A gearbox turns a robot's boom through one open pair of spur gears. The large gear is given, and we need the small one.

- Large gear: module 2, 95 teeth, 20° pressure angle, 20 mm face, no profile shift. The centres are 117 mm apart, with 0.15 mm of total backlash shared by both gears.
- Gearbox shaft: 22 mm, with a 6 mm key standing out 2.5 mm and 32 mm long. The shaft is 36 mm long above a 35 mm shoulder.
- The large gear's face lies from 14 to 34 mm above that shoulder.
- Gearbox and gear are withdrawn together through a 70 mm hole.
- Torque: 70 N·m at the drive's peak, and 100 N·m when the brake slips in a gale.
- Greased, under a rain guard, 150 a year.

117 mm centres and 95 teeth at module 2 leave 22 teeth. The tip circle is 48 mm, which passes the 70 mm hole. The keyway's corners reach 14.1 mm from the axis and the tooth roots lie at 19.5 mm, so 5.4 mm of steel remains between them.

At 100 N·m the teeth take 100 / 0.022 = 4.5 kN. Over a 20 mm face that is about 340 MPa of root bending, which calls for 42CrMo4 with hardened teeth.

The teeth are 22 mm wide, 1 mm more than the mating face at each end, so small height errors don't shorten the contact. Below them a 36 mm hub, 13 mm long, rests on the shaft's shoulder. An M6 set screw through the hub, a quarter turn from the key, keeps the gear there.

The blank is turned, then hobbed, broached and tapped. The bore is ground after hardening.

The part in CadQuery (millimetres):

```python
"""Slew pinion."""

import math
import cadquery as cq

SLEW_MODULE, PINION_TEETH, BACKLASH = 2, 22, 0.15
PINION_Z, PINION_HUB_D = (20, 33, 55), 36  # hub, teeth and top, from the gearbox's face
PLANET_SHAFT = 22
KEY_WIDTH, KEYWAY = 6, 2.8  # DIN 6885 A
LEAD_IN = 0.5


def polar(r, angle):
    return r * math.cos(math.radians(angle)), r * math.sin(math.radians(angle))


def gear_outline(plane, module, teeth):
    """Involute teeth of 20 degrees, the first on +x."""
    pitch_r = module * teeth / 2
    base_r, root_r, tip_r = pitch_r * math.cos(math.radians(20)), pitch_r - 1.25 * module, pitch_r + module
    unwound = lambda r: math.tan(math.acos(min(base_r / r, 1))) - math.acos(min(base_r / r, 1))
    half = lambda r: math.degrees((math.pi * module - BACKLASH) / (4 * pitch_r) + unwound(pitch_r) - unwound(r))
    radii = [base_r + (tip_r - base_r) * k for k in (0, 0.15, 0.4, 0.7, 1)]
    outline = plane.moveTo(*polar(root_r, -half(base_r)))
    for middle in (360 * k / teeth for k in range(teeth)):
        rising, falling = ([polar(r, middle + way * half(r)) for r in radii] for way in (-1, 1))
        outline = (
            outline.lineTo(*rising[0])
            .spline(rising[1:], includeCurrent=True)
            .threePointArc(polar(tip_r, middle), falling[-1])
            .spline(falling[-2::-1], includeCurrent=True)
            .lineTo(*polar(root_r, middle + half(base_r)))
            .lineTo(*polar(root_r, middle + 360 / teeth - half(base_r)))
        )
    return outline.close()


hub, teeth, top = PINION_Z

toothed = gear_outline(cq.Workplane("XY", origin=(0, 0, teeth)), SLEW_MODULE, PINION_TEETH).extrude(top - teeth)

# the bore has a lead-in at the hub's end
bore = cq.Workplane("XY", origin=(0, 0, hub)).circle(PLANET_SHAFT / 2).extrude(top - hub)
part = (
    cq.Workplane("XY", origin=(0, 0, hub))
    .circle(PINION_HUB_D / 2)
    .extrude(teeth - hub)
    .union(toothed)
    .cut(bore)
    .faces("<Z")
    .edges(cq.selectors.RadiusNthSelector(0))
    .chamfer(LEAD_IN)
)

keyway = cq.Workplane("XY", origin=(0, 0, hub)).box(
    PLANET_SHAFT / 2 + KEYWAY, KEY_WIDTH, top - hub, centered=(False, True, False)
)

# a set screw holds the pinion on its shoulder
set_screw = cq.Workplane("XZ", origin=(0, 0, (hub + teeth) / 2)).circle(6 / 2).extrude(-PINION_HUB_D)

result = part.cut(keyway).cut(set_screw)
```
